A long shaft carries the drive for a robot's forearm roll from a gear hub behind the elbow to a reducer in front. Other shafts turn inside it.

Datum: the gear hub's front face; forward is positive.

- Gear hub: internal spline from −44 to 0, with an M6 set screw at −25 that bears on the shaft's teeth. Behind −48 another hub turns.
- Reducer input: the same spline, from 656 to 700.
- Spline: module 1, 58 teeth, 20° pressure angle, bore 56.5 mm, centring on its flanks.
- Inside: a separate shaft, 39 mm across.
- Torque: 76 N m at peak, both ways, at up to 770 rpm.
- Twist at peak: under 0.1°.
- The front end is found blind during assembly, and must take up differences in length.
- Greased ends.
- 150 yearly.

The inner shaft calls for a tube, and the two splines for an outside of about 60 mm. Drawn C45 tube of 61 × 48 mm gives both, with 4.5 mm round the inner shaft, and only its ends need machining.

The tube is 737 mm long. Each end is turned to 60 mm and has 30 mm of teeth, then a 12 mm neck of 55 mm, just under the tooth roots, where the hob runs out. The rear shoulder seats on the gear hub's face, and the hub's set screw holds it there. The front shoulder stops 3 mm short of the reducer, so that end can slide. Cones of 2 × 4 mm at both tips find the splines blind.

The neck is the weakest place: 76 N m on 13,700 mm³ is 5.5 MPa. Between the necks the tube twists by 0.04° at peak. Strength is no issue, so plain C45 does without hardening.

CAD program (CadQuery, mm):

```python
"""J4 drive tube. z runs forward from its rear tip, 42 mm behind the gear hub's front face."""

import math
import cadquery as cq

LEAD_IN = 0.5
NOSE = 700
BACKLASH = 0.06  # taken off each tooth
PRESSURE_ANGLE = 20

J4_WHEEL_AT = -177
J4_HUB_LENGTH = 141
J4_INPUT_AT = -60 - 20
MODULE, TEETH = 1, 58
SPLINE_LENGTH = 30
NECK, RUN_OUT = 55, 12  # the groove in which the hob runs out
SPLINE_CONE, FLOAT = (2, 4), 3
QUILL_STOCK = (61, 48)
QUILL_SHOULDERS = (J4_WHEEL_AT + J4_HUB_LENGTH, NOSE + J4_INPUT_AT - FLOAT)


def polar(radius, angle):
    return radius * math.cos(math.radians(angle)), radius * math.sin(math.radians(angle))


def half_tooth(module, teeth, radius):
    """Half the angle that an involute tooth covers at a radius, in degrees."""
    pitch, pressure = module * teeth / 2, math.radians(PRESSURE_ANGLE)
    roll = math.acos(min(1, pitch * math.cos(pressure) / radius))
    return math.degrees((math.pi * module - 2 * BACKLASH) / 4 / pitch + math.tan(pressure) - pressure - math.tan(roll) + roll)


def tooth_gap(module, teeth):
    """Points (radius, angle from the gap's middle) up one flank of a gap."""
    pitch = module * teeth / 2
    root, tip = pitch - 1.25 * module, pitch + 1.2 * module
    return [(r, 180 / teeth - half_tooth(module, teeth, r)) for r in (root, (2 * root + tip) / 3, tip)]


def hob(module, teeth, start, end):
    """The gaps between spur teeth; a tooth stands on +x."""
    left, right = ([polar(r, side * angle) for r, angle in tooth_gap(module, teeth)] for side in (1, -1))
    gap = (
        cq.Workplane("XY", origin=(0, 0, start - 1))
        .moveTo(*left[0])
        .threePointArc(left[1], left[2])
        .lineTo(*right[2])
        .threePointArc(right[1], right[0])
        .close()
        .extrude(end - start + 2)
        .val()
    )
    return cq.Workplane("XY").polarArray(0, 180 / teeth, 360, teeth).eachpoint(lambda loc: gap.moved(loc))


d, bore = QUILL_STOCK
rear, front = QUILL_SHOULDERS
end = SPLINE_LENGTH + RUN_OUT
length = front - rear + 2 * end
r, r_bore, r_neck = d / 2, bore / 2, NECK / 2
r_spline = MODULE * (TEETH + 2) / 2
cone_width, cone_length = SPLINE_CONE

# the turned tube, with its necks
shaft = (
    cq.Workplane("XZ")
    .polyline(
        [
            (r_spline - cone_width, 0),
            (r_spline, cone_length),
            (r_spline, SPLINE_LENGTH),
            (r_neck, SPLINE_LENGTH),
            (r_neck, end),
            (r, end),
            (r, length - end),
            (r_neck, length - end),
            (r_neck, length - SPLINE_LENGTH),
            (r_spline, length - SPLINE_LENGTH),
            (r_spline, length - cone_length),
            (r_spline - cone_width, length),
            (r_bore + LEAD_IN, length),
            (r_bore, length - LEAD_IN),
            (r_bore, LEAD_IN),
            (r_bore + LEAD_IN, 0),
        ]
    )
    .close()
    .revolve(360, (0, 0, 0), (0, 1, 0))
)

# the splines at both ends
shaft = shaft.cut(hob(MODULE, TEETH, 0, SPLINE_LENGTH))
shaft = shaft.cut(hob(MODULE, TEETH, length - SPLINE_LENGTH, length))

result = shaft
```
